One hose of the gun under test ends in a plastic luer hub. This part holds it while an air cylinder presses a seal onto it with up to 100 N.

Datum: base plate, under the hub's axis and the middle of the holder's thickness; x toward the seal, y rearward. The axis is 25 mm up. The hub's neck is 6.7 mm in diameter, and its 13 mm flange bears at x 6.5. The operator presses the hose end in from above; it should click, and take about 5 N to lift out.

An aluminium holder, 12 thick along x and 20 wide, receives the part. Its slot is 14 wide, runs right through along x and has its floor at z 13. The cheeks beside it end at z 25 in front and z 22 behind. In the floor, at x 0 and y 0, is a recess, 8 mm across and 3 deep, with an M4 screw rising through it to z 21. The hub must not be scratched. Twenty a year, indoors.

The hub is soft plastic, so I mill this part from phenolic laminate: it spares the neck and still takes a thread.

A slot 6.8 wide with a round floor gives the neck 0.1 mm of play. The body is 13 thick, so its face meets the flange at x 6.5. An M4 ball plunger in the rear wall bears on the neck 2 mm above its axis and makes the click. I chose one with an acetal ball, since a hardened steel ball can score the neck as it slides past under up to 9 N.

A tongue 13.8 wide fills the holder's slot. That slot is open along x, so it cannot take the 100 N. A 7.9 mm spigot under the tongue does, in the floor recess: around the M4 hole it has 36 mm², which gives under 3 MPa. The screw rises into about 10 mm of thread and stops below the hub.

The shoulders follow the uneven cheeks with 0.2 mm of clearance, so the tongue seats on the floor and the fork fits only one way round. The lower rear shoulder also leaves 2.8 mm of laminate under the plunger's thread.

The model, in build123d:

```python
"""Luer fork."""

from build123d import *

CYL_W = 20
RISER_H = 15
CONNECTOR_Z = RISER_H + CYL_W / 2
FRONT_HOLDER_W = 20
HOLDER_TOP, FORK_T, FORK_SLOT = 40, 13, 6.8
EAR_TOPS = (CONNECTOR_Z, CONNECTOR_Z - 3)  # front, rear: the fork goes in one way round, and has room for its plunger
TONGUE_W = 14
TONGUE_H = 12
TONGUE_PLAY = 0.2
SPIGOT_SEAT = 8
SPIGOT_PLAY = 0.1
SPIGOT_H = 2.5
SLOT_PLAY = 0.1  # the hose ends lie on the slots' floors
SLOT_Z = CONNECTOR_Z + SLOT_PLAY / 2
REAR_HOLDER_L = 50
REAR_HOLDER_BODY = 26
SUCTION_BACK = 20
PLUNGER_D = 4  # M4 ball plunger with an acetal ball, which spares the hub's neck
PLUNGER_X, PLUNGER_UP = (0, (REAR_HOLDER_L - SUCTION_BACK) / 2), (2, 2.3)  # this fork's value first, then another holder's: along the slot, and over the hose end's axis
LOW, HIGH = (Align.CENTER, Align.CENTER, Align.MIN), (Align.CENTER, Align.CENTER, Align.MAX)
CUT = Mode.SUBTRACT
FLIP = Rot(180, 0, 0)


def up(points, z=0):
    """Places for holes that go up from height z."""
    return Locations(*[Pos(x, y, z) * FLIP for x, y in points])


def sunk(d, depth):
    Cylinder(d / 2, depth, align=HIGH, mode=CUT)


def block(x0, x1, y0, y1, z0, z1, mode=Mode.ADD):
    with Locations(((x0 + x1) / 2, (y0 + y1) / 2, (z0 + z1) / 2)):
        Box(x1 - x0, y1 - y0, z1 - z0, mode=mode)


def rod(d, z0, z1, mode=Mode.ADD):
    with Locations((0, 0, z0)):
        Cylinder(d / 2, z1 - z0, align=LOW, mode=mode)


def u_slot(width, centre, top, x0, x1):
    """A slot along x, open upward, with a half-round floor about the height centre."""
    block(x0, x1, -width / 2, width / 2, centre, top, CUT)
    with Locations(Plane.YZ * Pos(0, centre)):
        rod(width, x0, x1, CUT)


FORK_SEAT = CONNECTOR_Z - TONGUE_H
FORK_TONGUE, FORK_SHOULDERS = TONGUE_W - TONGUE_PLAY, [top + TONGUE_PLAY for top in EAR_TOPS]
PLUNGER_PORTS = [(x, width / 2, CONNECTOR_Z + rise) for x, width, rise in zip(PLUNGER_X, (FRONT_HOLDER_W, REAR_HOLDER_BODY), PLUNGER_UP)]


def plunger_hole(port):
    with Locations(Pos(*port) * Rot(-90, 0, 0)):
        sunk(PLUNGER_D, port[1])


with BuildPart() as fork:
    block(-FORK_T / 2, FORK_T / 2, -FORK_TONGUE / 2, FORK_TONGUE / 2, FORK_SEAT, HOLDER_TOP)
    block(-FORK_T / 2, FORK_T / 2, -FRONT_HOLDER_W / 2, 0, FORK_SHOULDERS[0], HOLDER_TOP)
    block(-FORK_T / 2, FORK_T / 2, 0, FRONT_HOLDER_W / 2, FORK_SHOULDERS[1], HOLDER_TOP)
    u_slot(FORK_SLOT, SLOT_Z, HOLDER_TOP, -FORK_T, FORK_T)
    plunger_hole(PLUNGER_PORTS[0])
    rod(SPIGOT_SEAT - SPIGOT_PLAY, FORK_SEAT - SPIGOT_H, FORK_SEAT)
    with up([(0, 0)], FORK_SEAT - SPIGOT_H):
        sunk(4, SPIGOT_H + TONGUE_H)

result = fork.part
```
